- Carries the electrical parts in an actuator's round housing, 158 mm inside at this level. Positions (x, y) are in mm from its axis.
- Rests on three lugs with M5 threads at radius 66, at 20°, 140° and 260°.
- Screwed on from above, M4: board pillars at radius 66, at 0°, 120° and 240°; wire posts (−60, −11), (−58, 30), (−47, −43); contactors (−40, −3), (40, 47); fuse posts (±18, 64); earth screws (−64, 17), (−51, 17). M3: relay (10, −13), (10, −59).
- Hung below: transformer, 300 g, M4 at (±30, 30).
- Passing through: an 8 mm turning shaft at (37, −32); wires in a snap grommet for a 20 mm hole at (−52, −26).
- No room for nuts; must conduct to earth.
- About 1 kg in all, dry air.
- 400 a year.

The plate must take some sixteen small screws without nuts and carry the earth connection. Mild steel S235 does both: at 4 mm thick, an M4 thread gets nearly six turns. Thinner sheet would hold 1 kg just as well but give the screws too little thread. Zinc plating keeps rust off and leaves the earth screws a conducting surface.

It is a flat disc, 146 mm across, with 6 mm to spare all round in the housing. Laser cutting gives the outline and the larger openings in one pass, and the threads are then drilled and tapped through.

Three 5.5 mm holes match the lugs. The shaft passes through a 14 mm hole with 3 mm of air all round, so it needs no alignment with the plate. The 20 mm hole takes the grommet, which keeps the wires off the cut edge.

CAD program (CadQuery, mm):

```python
"""Chassis plate."""

from math import cos, radians, sin
import cadquery as cq

TRAVEL_MODULE = 1
TRAVEL_TEETH = 20
TRAVEL_WORM_D = 54
CAM_AT = ((TRAVEL_MODULE * TRAVEL_TEETH + TRAVEL_WORM_D) / 2, -32)
CHASSIS_R = 73
CHASSIS_T = 4
PHASE_RELAY_AT = (10, -36)
CONTACTOR_Y = 22
TRANSFORMER_AT = (0, 30)
FUSE_AT = (0, 64)
GROMMET, GROMMET_AT = (15, 20, 23), (-52, -26)  # bore, groove and rim
CLEARANCE = {3: 3.4, 4: 4.5, 5: 5.5, 6: 6.6, 8: 9, 10: 11, 12: 13.5, 14: 15.5, 20: 22}  # ISO 273


def polar(r, angle):
    return r * cos(radians(angle)), r * sin(radians(angle))


def circle_of(r, count, start=0, centre=(0, 0)):
    return [(centre[0] + u, centre[1] + v) for u, v in (polar(r, start + 360 * k / count) for k in range(count))]


CHASSIS_SCREWS = circle_of(66, 3, 20)
PILLARS = circle_of(66, 3)
POSTS = [(-60, -11), (-58, 30), (-47, -43)]  # the wires are tied to them
CHASSIS_EARTHS = [(-64, 17), (-51, 17)]
CONTACTOR_SCREWS = [(-40, -25), (40, 25)]
TRANSFORMER_SCREWS = circle_of(30, 2, centre=TRANSFORMER_AT)
FUSE_SCREWS = circle_of(18, 2, centre=FUSE_AT)
PHASE_RELAY_SCREWS = circle_of(23, 2, 90, PHASE_RELAY_AT)
CHASSIS_THREADS = [
    (4, PILLARS + POSTS + CHASSIS_EARTHS),
    (4, [(x, y + CONTACTOR_Y) for x, y in CONTACTOR_SCREWS]),
    (4, TRANSFORMER_SCREWS),
    (3, PHASE_RELAY_SCREWS),
    (4, FUSE_SCREWS),
]

plate = (
    cq.Workplane("XY")
    .circle(CHASSIS_R)
    .extrude(CHASSIS_T)
    .faces(">Z")
    .workplane(origin=(0, 0, CHASSIS_T))
    .pushPoints([CAM_AT])
    .hole(14)
    .pushPoints([GROMMET_AT])
    .hole(GROMMET[1])
    .pushPoints(CHASSIS_SCREWS)
    .hole(CLEARANCE[5])
)
for d, places in CHASSIS_THREADS:
    plate = plate.pushPoints(places).hole(d)

result = plate
```
